The electronics of a small unmanned aircraft sit on one removable shelf in its nose. x is across from the middle, y forward.

- It rests on two beams 10 mm wide at y = 190 and 385, with M3 threads at x = ±59.
- On top: a fuse block 108 x 60 at (0, 201), held from below by two M3 88 mm apart; a circuit board 110 x 70 at (0, 268), on posts at 100 x 60 pitch; an autopilot 86 x 46 at (0, 336), on stick-on dampers; a satellite receiver 48 across at (0, 392); an airspeed sensor at (-40, 402).
- Taped below: radios at (0, 314) and (0, 356). Their 3 mm leads come down beside the autopilot.
- Keep within x = ±69, where cables pass, and ahead of y = 155, where a battery lifts out.
- All this weighs about 0.4 kg, and a landing gives 6 g.
- 24 a year.

Two beams 195 mm apart carry a light load, so a flat plate is enough. I cut it by laser from 3 mm plywood and varnish it, which also gives the tapes a sealed face.

The plate is 132 x 250 mm with corners of 24 mm, from y = 170 to 420. That leaves 3 mm to the cables' limit on each side and 15 mm to the battery's way.

Ten holes of 3.4 mm take the M3 screws: four to the beams, four to the board's posts, two to the fuse block. Under the board, a window of 76 x 56 mm saves about 9 g. Two 12 mm holes at x = ±54 beside the autopilot let the radio leads through.

The window is the weakest place, with 56 mm of width left. At 6 g the load is 24 N; if all of it sat in the middle, 24 x 195 / 4 = 1.2 N m would bend the plate to 14 MPa.

The model, in build123d:

```python
"""Avionics tray."""

from build123d import *

PLY = 3
CLEAR = {2.5: 2.9, 3: 3.4, 4: 4.5, 5: 5.5}
BEAMS = (190, 385)
BEAM_TOP = 334
TRAY, TRAY_Y, TRAY_SCREW_X = (132, 250), 295, 59
BOARD_HOLES = (100, 60)
BOARD_Y = 268
FUSE_BLOCK = ((108, 60, 30), (0, 201), 88)


def grid(x, y):
    return [(sx * x / 2, sy * y / 2) for sx in (-1, 1) for sy in (-1, 1)]


CUT = Mode.SUBTRACT


def box_screws(box):
    _, (x, y), pitch = box
    return [(x - pitch / 2, y), (x + pitch / 2, y)]


TRAY_SCREWS = [(side * TRAY_SCREW_X, y) for y in BEAMS for side in (-1, 1)]
BOARD_SPOTS = [(x, BOARD_Y + y) for x, y in grid(*BOARD_HOLES)]
TRAY_WAYS = ((54, 336, 12), (-54, 336, 12))

with BuildPart() as part:
    with BuildSketch(Plane.XY.offset(BEAM_TOP)):
        with Locations((0, TRAY_Y)):
            RectangleRounded(*TRAY, 24)
        with Locations(TRAY_SCREWS + BOARD_SPOTS + box_screws(FUSE_BLOCK)):
            Circle(CLEAR[3] / 2, mode=CUT)
        with Locations((0, BOARD_Y - 4)):
            RectangleRounded(76, 56, 10, mode=CUT)
        for x, y, d in TRAY_WAYS:
            with Locations((x, y)):
                Circle(d / 2, mode=CUT)
    extrude(amount=PLY)

result = part.part
```
